Job: hold the bearings and shaft seal of a positioner's driven tilt hub in its hollow arm. z = 0 is the arm's seat, and z runs outward, away from the payload.

The arm offers a recess 237 across and 10 deep, a 180 bore through a 10 mm wall, and eight blind M5 on a 204 circle. The hub has a 150 seal track that ends at z 2, and a 100 journal. Two bearings, 100 × 125 × 13, sit from z 6 to 32. The lip seal is 150 × 170 × 12.

At z 35.5 the motor housing bolts on with six M5 on a 137 circle, over a 0.5 shim. Its 125 spigot presses on the bearings' outer rings. The payload's frame begins at z -17.

Half the payload, 300 N, hangs here, and an end stop can send 170 N m through to the arm. IP66. Sixty a year.

Bearing bore and arm pilot must share one axis, so I turn both in one chucking, from 6061.

The flange is 236 across and 12 thick, exactly the seal's width, and ends 5 mm short of the payload's frame. A 118 mm shoulder at z 6 backs the bearings and touches only their outer rings. The boss is 148 across. That leaves 11.5 mm of wall round the bearings, enough for M5 threads 12.5 deep. It stops at z 35, which leaves the shim its place.

The 170 N m stop load asks 170/0.0685/6 = 414 N of grip from each motor screw and 170/0.102/8 = 208 N from each arm screw. Friction under M5 screws holds both.

An O-ring in the 179.9 pilot seals against the arm's bore. Eight kidney pockets between the counterbored arm screws, 8 deep, save about 0.17 kg and leave 4 mm of flange.

The part in build123d (millimetres):

```python
"""Hub ring."""

import math
from dataclasses import dataclass
from build123d import *

PITCH = {3: 0.5, 4: 0.7, 5: 0.8, 6: 1, 8: 1.25}
TAP_DRILL = {3: 2.5, 4: 3.3, 5: 4.2, 6: 5, 8: 6.8}
CLEARANCE, WIDE_CLEARANCE = {3: 3.4, 4: 4.5, 5: 5.5, 6: 6.6, 8: 9, 10: 11}, {5: 5.8}  # ISO 273, medium and coarse
COUNTERBORE = {3: 7, 4: 8, 5: 10, 6: 11, 8: 15, 10: 22}
COUNTERSINK = 2.24  # ISO 10642: head over thread
DRILL_POINT = 140
LEAD_IN = 0.5
MILLED_PLAY = 0.1
GROOVE_W = 3.3
GROOVE_H = 2
RING_D, RING_T, RING_X, RING_PCD = 236, 12, 209, 204
RING_PILOT = 180
BEARING_D = 125
BEARING_W = 13
OUTER_LAND = 118
BOSS_D, BOSS_PCD, BOSS_SPIGOT = 148, 137, 3.5
SEAL_W, SEAL_SECTION = 12, 10
SHIM_T = 0.5  # nominal; each clamping shim is chosen 0.03 under the gap measured, so that the screws pinch the rings;
HUB_D = 150
KIDNEY_W, KIDNEY_ARC, KIDNEY_DEPTH = 19, 20, 8
PAIR_X = 227
PAIR_END = PAIR_X + 2 * BEARING_W
BOSS_END = PAIR_END + BOSS_SPIGOT


def polar(radius, angle):
    return radius * math.cos(math.radians(angle)), radius * math.sin(math.radians(angle))


def circle_of(diameter, count, start=0):
    return [polar(diameter / 2, start + k * 360 / count) for k in range(count)]


def above(z, points):
    return tuple(Pos(x, y, z) for x, y in points)


def below(z, points):
    return tuple(Pos(x, y, z) * Rot(180, 0, 0) for x, y in points)


def half_section(points):
    """A sketch to revolve about Z, from (radius, height) corners."""
    with BuildSketch(Plane.XZ) as sketch:
        with BuildLine():
            Polyline(*points, close=True)
        make_face()
    return sketch.sketch


@dataclass(frozen=True)
class Holes:
    """Like holes. kind: tap, clear, wide or sunk for a screw of that size; ream or plain for that diameter.
    Each place is a mouth, its z pointing out of the metal. sink is the depth of a counterbore."""
    kind: str
    size: float
    places: tuple
    depth: float
    through: bool = True
    sink: float = 0

    @property
    def diameter(self):
        return {"clear": CLEARANCE, "sunk": CLEARANCE, "wide": WIDE_CLEARANCE}.get(self.kind, {}).get(self.size, self.size)

    @property
    def pilot(self):
        return TAP_DRILL[self.size] if self.kind == "tap" else round(self.size) - 0.1 if self.kind == "ream" else self.diameter

    @property
    def pilot_depth(self):
        return self.depth + (2 * PITCH[self.size] if self.kind == "tap" else 1)

    @property
    def seats(self):
        return [place * Pos(0, 0, -self.sink) for place in self.places]

    def cutter(self):
        r, mouth = self.diameter / 2, [(self.diameter / 2, 1)]
        if self.sink:
            mouth = [(COUNTERBORE[self.size] / 2, 1), (COUNTERBORE[self.size] / 2, -self.sink), (r, -self.sink)]
        if self.kind == "sunk":
            head = COUNTERSINK * self.size / 2
            mouth = [(head + 1, 1), (r, r - head)]
        end = [(r, -self.depth - 0.5), (0, -self.depth - 0.5)]
        if not self.through:
            point = self.pilot / 2 / math.tan(math.radians(DRILL_POINT / 2))
            end = [(r, -self.depth), (self.pilot / 2, -self.depth), (self.pilot / 2, -self.pilot_depth), (0, -self.pilot_depth - point)]
        with BuildPart() as cutter:
            revolve(half_section([(0, 1), *mouth, *end]), Axis.Z)
        return cutter.part


def drill(*groups):
    for holes in groups:
        cutter = holes.cutter()
        with Locations(*holes.places):
            add(cutter, mode=Mode.SUBTRACT)


@dataclass(frozen=True)
class Turned:
    """A stepped ring about Z. Outside and inside list (diameter, height up to which it runs) from start on.
    groove is an O-ring groove in the outside, (diameter, lower flank); relief a recess in the bore, (diameter, from, to).
    Every outer corner has a lead-in."""
    start: float
    outside: tuple
    inside: tuple
    groove: tuple = None
    relief: tuple = None

    def section(self):
        def chain(steps):
            lows = [self.start, *(z for _, z in steps)]
            return [(d / 2, z) for (d, high), low in zip(steps, lows) for z in (low, high)]

        corners, points = chain(self.outside) + chain(self.inside)[::-1], []
        for before, here, after in zip(corners[-1:] + corners, corners, corners[1:] + corners[:1]):
            a, b = Vector(before) - Vector(here), Vector(after) - Vector(here)
            if b.cross(a).Z > 0 and here[0] > 0:
                size = min(LEAD_IN, a.length / 2.5, b.length / 2.5)
                points += [tuple(Vector(here) + way.normalized() * size)[:2] for way in (a, b)]
            else:
                points.append(here)
        return half_section(points)


def turn(shape):
    revolve(shape.section(), Axis.Z)
    if shape.groove:
        r, z = shape.groove[0] / 2, shape.groove[1]
        revolve(half_section([(r - GROOVE_H, z), (r + 0.2, z), (r + 0.2, z + GROOVE_W), (r - GROOVE_H, z + GROOVE_W)]), Axis.Z, mode=Mode.SUBTRACT)
    if shape.relief:
        d, low, high = shape.relief
        revolve(half_section([(0, low), (d / 2, low), (d / 2, high), (0, high)]), Axis.Z, mode=Mode.SUBTRACT)


RING_SCREWS = circle_of(RING_PCD, 8)
BOSS_SCREWS = circle_of(BOSS_PCD, 6)
RING_BACK = RING_X + RING_T
BOSS_L = BOSS_END - SHIM_T - RING_BACK
HUB_RING = Turned(-RING_T,
                  ((RING_D, 0), (RING_PILOT - MILLED_PLAY, 10), (BOSS_D, BOSS_L)),
                  ((HUB_D + 2 * SEAL_SECTION, SEAL_W - RING_T), (HUB_D + 4, 3), (OUTER_LAND, PAIR_X - RING_BACK), (BEARING_D, BOSS_L)),
                  groove=(RING_PILOT - MILLED_PLAY, 4))
HUB_RING_HOLES = dict(
    arm=Holes("clear", 5, below(-RING_T, RING_SCREWS), RING_T, sink=5.5),
    boss=Holes("tap", 5, above(BOSS_L, BOSS_SCREWS), 12.5, through=False))


def kidneys():
    with BuildSketch(Plane.XY.offset(-RING_T)) as pockets:
        for k in range(len(RING_SCREWS)):
            with BuildLine(mode=Mode.PRIVATE) as arc:
                CenterArc((0, 0), RING_PCD / 2, (k + 0.5) * 360 / len(RING_SCREWS) - KIDNEY_ARC / 2, KIDNEY_ARC)
            SlotArc(arc.edge(), KIDNEY_W)
    return pockets.sketch


with BuildPart() as ring:
    turn(HUB_RING)
    extrude(kidneys(), amount=KIDNEY_DEPTH, dir=(0, 0, 1), mode=Mode.SUBTRACT)
    drill(*HUB_RING_HOLES.values())

result = ring.part
```
